Design the tread for the drive wheels of a rack-carrying warehouse robot.

The hub is aluminium. Its rim is 174 mm in diameter and 54 mm wide, knurled, with two grooves 6 mm wide and 2 mm deep that start 11 and 37 mm from the inner edge. The axle runs 100 mm above the floor. Beside the rim there are 6 mm free inboard and 8 mm outboard.

One wheel bears up to 3 kN and drives or brakes with up to 100 N m. It rolls at 1.6 m/s on smooth, dusty concrete and often turns on the spot under full load. It must not creep on the rim, and it must stay firm enough that the robot doesn't lean. We fit 600 a year, and the operator replaces worn wheels complete with hub.

The axle height fixes the outside at 200 mm, so 13 mm of tread is left over the rim. It has to grip, resist scrubbing and give little.

I choose polyurethane rubber of 90 Shore A. I expect it to sink about 1 mm under 3 kN, 8% of its thickness; this is to be tested. The contact is then 2√(2 × 100 × 1) = 28 mm long and 38 mm wide, with a mean pressure of 2.8 MPa.

The tread is moulded and cured straight onto the primed hub. At 100 N m the floor pulls with 1 kN, which the bond spreads over the rim. The rubber also fills both grooves, so it cannot walk off sideways.

It covers the full 54 mm of the rim. Both outer edges are rounded by 8 mm, because a sharp edge would tear when the wheel turns on the spot.

The part in FreeCAD (millimetres):

```python
"""Tyre."""

import FreeCAD as App
import Part
from FreeCAD import Vector

TYRE_D = 200
TYRE_W = 54
TYRE_EDGE = 8
HUB_D = 174
HUB_GROOVE, HUB_GROOVE_D, HUB_GROOVES = 6, 170, (11, 37)  # they key the tread to the knurled rim


def hub_rim():
    rim = Part.makeCylinder(HUB_D / 2, TYRE_W)
    for z in HUB_GROOVES:
        rim = rim.cut(Part.makeCylinder(HUB_D / 2, HUB_GROOVE, Vector(0, 0, z)))
    return rim.fuse(Part.makeCylinder(HUB_GROOVE_D / 2, TYRE_W)).removeSplitter()


tyre = Part.makeCylinder(TYRE_D / 2, TYRE_W)
tyre = tyre.makeFillet(TYRE_EDGE, [e for e in tyre.Edges if isinstance(e.Curve, Part.Circle)])
tyre = tyre.cut(hub_rim())

result = tyre
Part.show(result)
```
